In a servo motor, the rear bearing's outer ring must stay against its shoulder, because an encoder beside it reads across a small gap. A spring already pushes the ring that way with about 115 N; this part holds it there against knocks and during assembly. The ring is 28 mm outside and 24.1 mm inside its face, and stands 0.14 mm out of the bracket. A 15 mm shaft turns through the middle. The bracket has two M2 threads, 20.3 mm either side of the axis, and there is 2.1 mm of depth in front of its face. It runs at about 100 C, in 50,000 motors a year.

With 2.1 mm of depth, a flat plate is the obvious form. I blank it from 1.5 mm DC01, drill and countersink the two holes in a jig, and zinc plate it. Countersunk M2 heads lie within the plate's thickness, so nothing stands toward the moving rotor.

The 24 mm bore lets the plate cover the ring's face right to its inner edge, yet stays clear of the inner ring. Outside, a 34 mm disc backs the whole ring, and only two 6 mm ears reach out to the threads, with 3 mm radii where they join.

The plate bears on the ring, not on the bracket, so the screws pull the ears down over the 0.14 mm and clamp it. Ears this short can't flex that far elastically. They take a slight set, which mild steel does without cracking, and they still press. The spring carries the steady load, so that is enough.

CAD program (OpenSCAD, mm):

```openscad
// Bearing retainer.

$fn = 192;

RETAINER_SCREW_R = 20.3;
RETAINER_D = 34;
RETAINER_BORE = 24;
RETAINER_T = 1.5;
RETAINER_EAR = 6;
FLAT_SCREW_HOLE = 2.2;
FLAT_SCREW_SINK = 4.5;

eps = 0.01;

// A hole up from z = 0, with a 90 degree countersink of that diameter.
module countersunk_bore(d, depth, sink) {
    rotate_extrude()
        polygon([
            [0, -eps],
            [sink / 2 + eps, -eps],
            [d / 2, (sink - d) / 2],
            [d / 2, depth + eps],
            [0, depth + eps]
        ]);
}

module retainer_outline() {
    // Fillets the corners between the ears and the disc.
    offset(r = -3) offset(delta = 3) {
        circle(d = RETAINER_D);
        hull()
            for (x = [-RETAINER_SCREW_R, RETAINER_SCREW_R])
                translate([x, 0]) circle(d = RETAINER_EAR);
    }
}

difference() {
    linear_extrude(RETAINER_T) retainer_outline();

    translate([0, 0, -eps])
        cylinder(h = RETAINER_T + 2 * eps, d = RETAINER_BORE);

    for (x = [RETAINER_SCREW_R, -RETAINER_SCREW_R])
        translate([x, 0, 0])
            countersunk_bore(FLAT_SCREW_HOLE, RETAINER_T, FLAT_SCREW_SINK);
}
```
